Each front caster of a robotic mower swivels on an 8 mm steel stem in a plastic tower 39 mm high, with one of these bearings in either end. The tower's holes are 11 mm at the mouth and narrow inward by 0.55° a side; its lower end is 15.9 mm across. With the mower on the lawn, the fork's top bears upward against the lower bearing, 1.5 mm below the tower. When the mower is lifted, the caster drops 8 mm until a 14 mm clip on the stem lands on the upper one. A root struck with 50 N at the roller's axle, 63 mm below the tower, puts about 130 N sideways on the lower bearing. Rain, sand and grass get in and nobody lubricates it. 80,000 are needed a year.

Slow swivelling, 130 N and no grease suit a plain bearing. Acetal slides dry on steel and hardly swells, so the play stays. One moulding serves both ends of the tower.

The flange is 1.5 mm thick, which fills the gap to the fork, and 15 mm across, so it stays within the tower and supports the whole clip. The body has the hole's own taper and is 0.08 mm larger, so it presses in along its full length.

It is 12 mm long for a reason. Should the press fit loosen, the lower bush can follow the fork down by only 8 mm. 4 mm then remain in the hole, and the lawn pushes it back.

The bore is 8.3 mm over a straight land of 4.2 mm at the inner end. From there it widens by 0.18 mm toward the flange, so that the core pin draws. The widening is small enough that a leaning stem still bears near the mouths, where the two bushes are farthest apart.

CAD program (build123d, mm):

```python
"""Caster bush. Its flange lies under z = 0. It is longer than the caster drops, so fork and clip keep it in its tower.."""

import math
from build123d import *

CASTER_PIN = 8
BUSH_D, BUSH_L, BUSH_FLANGE, BUSH_FLANGE_D, BUSH_DRAFT = 11, 12, 1.5, 15, 0.55
UP = Vector(0, 0, 1)


def half_section(*points):
    """A sketch to revolve about Z, from (radius, z); a third number rounds that corner."""
    return Plane.XZ * outline(points)


def outline(corners, grow=0.0):
    """A polygon from (x, y) or (x, y, radius), grown outward."""
    points = [Vector(c[0], c[1]) for c in corners]
    if sum(a.cross(b).Z for a, b in zip(points, points[1:] + points[:1])) < 0:
        return outline(corners[::-1], grow)
    turns = []
    for k, corner in enumerate(corners):
        come, go = (points[k] - points[k - 1]).normalized(), (points[(k + 1) % len(points)] - points[k]).normalized()
        p = points[k] + (come + go).cross(UP) * (grow / (1 + come.dot(go)))
        if len(corner) < 3:
            turns.append([p])
            continue
        radius, half = corner[2] + math.copysign(1, come.cross(go).Z) * grow, math.acos(come.dot(go)) / 2
        turns.append([p - come * radius * math.tan(half), p + (go - come).normalized() * radius * (1 / math.cos(half) - 1), p + go * radius * math.tan(half)])
    arcs = [Edge.make_three_point_arc(*t) for t in turns if len(t) == 3]
    face = Face(Wire(arcs + [Edge.make_line(a[-1], b[0]) for a, b in zip(turns, turns[1:] + turns[:1]) if (a[-1] - b[0]).length > 1e-6]))
    return face if face.normal_at().Z > 0 else -face


bore, r, land = CASTER_PIN / 2 + 0.15, BUSH_D / 2 + 0.04, 4.2
with BuildPart() as bush:
    revolve(half_section((bore + 0.4, -BUSH_FLANGE), (BUSH_FLANGE_D / 2, -BUSH_FLANGE), (BUSH_FLANGE_D / 2, 0), (r, 0), (r - (BUSH_L - 0.8) * math.tan(math.radians(BUSH_DRAFT)), BUSH_L - 0.8), (r - 0.5, BUSH_L),
                         (bore, BUSH_L), (bore, BUSH_L - land), (bore + 0.09, 0.4 - BUSH_FLANGE)), Axis.Z)

result = bush.part
```
